One pinion drives two resolver wheels in a motor's position unit. It sits on a 5.98 mm shaft end, 10.5 mm long, against a 10 mm shoulder; call that z = 0. The last 5.5 mm of the shaft has a flat 0.5 mm deep. The brass wheels have 60 and 61 teeth, module 0.5, 20°, on centres of 22.6 and 22.85 mm. The first must turn once for two turns of the pinion. Their teeth lie between z = 0.5 and 5, and at assembly both wheels slide in along the axis from the shaft's free end. Each wheel is split, and a spring between its halves takes up the backlash. The plate that carries the wheels comes in with them and lies between z = 5.5 and 10.5, with a 13 mm hole round the pinion's axis. Speed is 3,000 rpm both ways, torque under 0.05 N m, in grease and warm air. We make 1,000 a year.

Half speed at the 60-tooth wheel means 30 teeth. The nominal centre distance is then 22.5 mm, so the given centres leave 0.1 mm of freedom against binding, and the teeth are thinned by 0.04 mm as well.

The blank is turned from 303 stainless, which wears well against brass, and the teeth are hobbed. The face is 5 mm wide and ends level with both wheels.

The hub must stand on the free side, because the wheels' teeth begin only 0.5 mm from the shoulder. That puts it in the path of the wheels. Their tips pass 7.1 mm from the pinion's axis, so a 12 mm hub clears them by 1.1 mm. It clears the plate's 13 mm hole by 0.5 mm all round. An M3 set screw, 3 mm long, bears on the shaft's flat and stays below the hub's surface. The tooth ends on the hub side are bevelled by 0.8 mm to lead the wheels in.

The model, in CadQuery:

```python
"""Pinion."""

from math import acos, cos, degrees, pi, radians, sin, tan
import cadquery as cq

GEAR_SCREW = (3, 3)
MODULE = 0.5
PRESSURE_ANGLE = 20
BACKLASH = 0.04
PINION_TEETH = 30
PINION = (6, 5, 12, 5.5)
TOOTH_LEAD = 0.8


def polar(r, angle):
    return (r * cos(radians(angle)), r * sin(radians(angle)))


def turned(points):
    """A solid of revolution about Z from (diameter, z) points."""
    return (
        cq.Workplane("XZ")
        .polyline([(d / 2, z) for d, z in points])
        .close()
        .revolve(360, (0, 0, 0), (0, 1, 0))
    )


def gear_outline(teeth):
    """Involute teeth, the first on +x."""
    pitch_r = MODULE * teeth / 2
    base_r, root_r, tip_r = pitch_r * cos(radians(PRESSURE_ANGLE)), pitch_r - 1.25 * MODULE, pitch_r + MODULE

    def involute(r):
        angle = acos(min(base_r / r, 1))
        return tan(angle) - angle

    flank = [(r, degrees((pi * MODULE / 2 - BACKLASH) / (2 * pitch_r) + involute(pitch_r) - involute(r))) for r in (root_r, pitch_r, tip_r)]
    outline = cq.Workplane("XY")
    for k in range(teeth):
        rising, falling = ([polar(r, k * 360 / teeth + side * half) for r, half in flank] for side in (-1, 1))
        outline = outline.lineTo(*rising[0]) if k else outline.moveTo(*rising[0])
        outline = (
            outline.threePointArc(rising[1], rising[2])
            .lineTo(*falling[2])
            .threePointArc(falling[1], falling[0])
        )
    return outline.close()


def hub_bore(bore, start, end, chamfer=0.3):
    mouth = bore + 2 * chamfer
    return turned([(0, start), (mouth, start), (bore, start + chamfer), (bore, end - chamfer), (mouth, end), (0, end)])


bore, face, hub_d, hub_l = PINION
tip_d = MODULE * (PINION_TEETH + 2)

lead = turned([(tip_d - 2 * TOOTH_LEAD, face), (tip_d + 1, face), (tip_d + 1, face - TOOTH_LEAD - 0.5)])
hub = cq.Workplane("XY").workplane(offset=face).circle(hub_d / 2).extrude(hub_l)
screw_hole = (
    cq.Workplane("XZ", origin=(0, 0, face + hub_l / 2))
    .circle(GEAR_SCREW[0] / 2)
    .extrude(-hub_d)
)

pinion = (
    gear_outline(PINION_TEETH)
    .extrude(face)
    .cut(lead)  # leads the wheels in
    .union(hub)
    .cut(hub_bore(bore, 0, face + hub_l))
    .cut(screw_hole)
)

result = pinion
```
